Between the two panes of an oven door, air must rise and get out, or the outer glass grows too hot to touch. The part wanted here finishes the top of that door. All sizes are from the door's pivot axis, with the door shut.

Two steel pillars end 412 mm above the pivot. Their outer sides are 227 mm from the centre plane, and their oven side is 18 mm behind the pivot. Each outer side has a 3.3 mm pilot hole for a 4.2 mm tapping screw, 404 mm up and 4 mm behind the pivot. The inner pane between them ends at 411 mm. The outer pane, whose inner face is 9 mm in front of the pivot, stands higher. The oven's seal touches the inner pane up to 389 mm, and the oven's frame is 24 mm behind the pivot. Round the door the frame's rim comes forward, to 6 mm behind the pivot: its underside is 417 mm up, and its sides are 235 mm from the centre plane.

The handle's screws sit between the panes at 385 mm, and a spanner must get to them from above. Expect heat, fat and wiping. 40,000 a year.

The cap must cover the pane's edge, leave a way for air and come off for the handle's screws. I stamp it from 0.76 mm DC01 steel, in its enamelling grade DC01EK, with flanges on three sides, and enamel it.

The fourth side, along the outer pane, stays open. The top stops 3 mm short of the glass, which leaves a slit the full width of the cap: 3 × 456.5 mm, about 1,370 mm². Warm air leaves there, at the front, away from the oven's mouth.

The flanges are 18 mm high. They reach down to 396 mm, so they hide the top edge of the inner pane and still end 7 mm above the seal. The rear one lies on the pillars and leaves 5 mm to the frame. The top, at 414 mm, passes 3 mm under the frame's rim.

The end flanges go over the pillars' outer sides. They are 455 mm apart inside, which leaves 0.5 mm of room at each pillar. At 454 mm, the pillars' own width, enamel of 0.1 mm or more on each would make the cap at least 0.2 mm too tight, and forcing it on would chip it. One 4.8 mm hole in each takes a screw from the side, so two screws free the cap and open the way to the handle. They are driven with low torque: pulled hard across the room that the enamel leaves, the ends could bend and crack their enamel.

CAD program (OpenSCAD, mm):

```openscad
// Door cap. Cooling air rises between the panes and leaves by a slit along the outer one.

$fn = 96;

ENAMELLED = 0.76;
CLEAR = 4.8;
DOOR_OUT = -9;
DOOR_IN = 18;
PILLAR_X = [196, 227];
CAP_TOP = 414;
CAP_H = 18;
DOOR_VENT = 3;
END_ROOM = 0.5;  // between each end and its pillar, for the enamel

x = PILLAR_X[1] + END_ROOM + ENAMELLED;
y = DOOR_IN + ENAMELLED;
low = CAP_TOP - CAP_H;
front = DOOR_OUT + DOOR_VENT;
eps = 0.01;

// Rectangle from the origin, its far upper corner rounded
module rounded(width, height, r) {
    hull() {
        square([width, height - r]);
        square([width - r, height]);
        translate([width - r, height - r]) circle(r);
    }
}

// Section of a sheet that runs along the top and folds down at the far side
module fold(width, height) {
    difference() {
        rounded(width, height, 2 * ENAMELLED);
        translate([-eps, -eps])
            rounded(width - ENAMELLED + eps, height - ENAMELLED + eps, ENAMELLED);
    }
}

// Top and back, folded along X
module back() {
    translate([-(x - 2), front, low])
        rotate([90, 0, 90])
            linear_extrude(2 * (x - 2))
                fold(y - front, CAP_H);
}

// Top and ends, folded along Y
module ends() {
    translate([0, y - 2, low])
        rotate([90, 0, 0])
            linear_extrude(y - 2 - front)
                for (side = [0, 1])
                    mirror([side, 0]) fold(x, CAP_H);
}

// Screw holes through both ends
module screws() {
    translate([0, 4, CAP_TOP - 10])
        rotate([0, 90, 0])
            cylinder(d = CLEAR, h = 2 * (x + eps), center = true);
}

difference() {
    union() {
        back();
        ends();
    }
    screws();
}
```
